- Holds a plastic sliding liner under the right-hand carriage of a two-rail gantry, and lets it shift 0.2 mm each way, level and across the rail, because the rails are never quite parallel.
- Datum: the centre of the rail's round track, 10 mm across.
- Liner: 12.5 mm outside, 29 mm long. A lug 3 x 3 mm and 0.6 mm high stands on top at mid length.
- Carriage plate: underside 9 mm above the datum. Two M6 screws come down 10 mm outward of the datum, 16 mm apart along the rail, and reach 14 mm below the plate.
- The rail's neck fills the space inward of and below the track. The rail's side lies 1 mm inward of the datum.
- A belt tensioner passes 10 mm inward of the datum.
- Load: about 40 N down on each, sometimes lifting.
- Dry and dusty.
- 2,000 a year.

The liner must shift sideways but not up and down, so the bore is oblong: 12.9 mm wide and 12.5 mm high.

At 2,000 a year a zinc die-casting pays. The die parts at track height, and the outside has draft. The bore is machined afterwards, because the liner needs a parallel seat over all 29 mm.

The body reaches over the track and down its outer side to 7.5 mm below centre. The inner lower quarter stays open for the rail's neck. Inward it stops at 9.5 mm, which leaves the belt tensioner 0.5 mm.

A tapered window in the top holds the lug lengthwise. It is 3.6 mm wide where it meets the bore, so the 3 mm lug can follow the float. A pocket between the two M6 threads removes thick metal.

The thin place is between thread and bore: 0.55 mm at the nearest point. I accept it at 40 N, but castings need checking there for pores.

The model, in CadQuery:

```python
"""Floating housing."""

import cadquery as cq

FLOAT = 0.2
LUG_W = 3

# Sizes of the bearing housing, measured from the middle of its track.
length = 29
inner = 9.5
outer = 16.5
top = 9
bottom = 7.5
bore = 12.5
thread = 6
hole_out = 10
hole_pitch = 16
EDGE = 0.5


def rounded(width, height, radius):
    """A rectangle with rounded corners."""
    return cq.Sketch().rect(width, height).vertices().fillet(radius)


def guide_blank():
    """A bearing housing without bore and threads; the die parts at the height of the track."""
    upper = (
        cq.Workplane("ZX", origin=((outer - inner) / 2, 0, 0))
        .placeSketch(rounded(length, inner + outer, 1))
        .extrude(top, taper=1.2)
    )
    lower = (
        cq.Workplane("XZ", origin=(outer / 2, 0, 0))
        .placeSketch(cq.Sketch().rect(outer, length).vertices(">X").fillet(1))
        .extrude(bottom, taper=1.2)
    )
    # cored between the threads
    core = (
        cq.Workplane("XZ", origin=((bore / 2 + outer) / 2, top, 0))
        .placeSketch(rounded(outer - bore / 2 - 3.6, hole_pitch - thread - 3, 1))
        .extrude(top + bottom - 3, taper=2)
    )
    # window for the liner's lug
    window = (
        cq.Workplane("XZ", origin=(0, top, 0))
        .placeSketch(rounded(LUG_W + 0.9, LUG_W + 0.5, 0.4))
        .extrude(top - bore / 2 + 1.5, taper=3)
    )
    return upper.union(lower).cut(core).cut(window)


sideways = FLOAT

track = cq.Workplane("XY").slot2D(2 * sideways + bore, bore).extrude(length, both=True)

lead_in = cq.Solid.makeCone(
    bore / 2 + EDGE, (bore - 1) / 2, EDGE + 0.5,
    cq.Vector(0, 0, length / 2), cq.Vector(0, 0, -1),
)

fixing_threads = (
    cq.Workplane("XZ", origin=(0, top, 0))
    .pushPoints([(hole_out, hole_pitch / 2), (hole_out, -hole_pitch / 2)])
    .circle(thread / 2)
    .extrude(top + bottom)
)

result = guide_blank().cut(track).cut(cq.Workplane(obj=lead_in)).cut(fixing_threads)
```
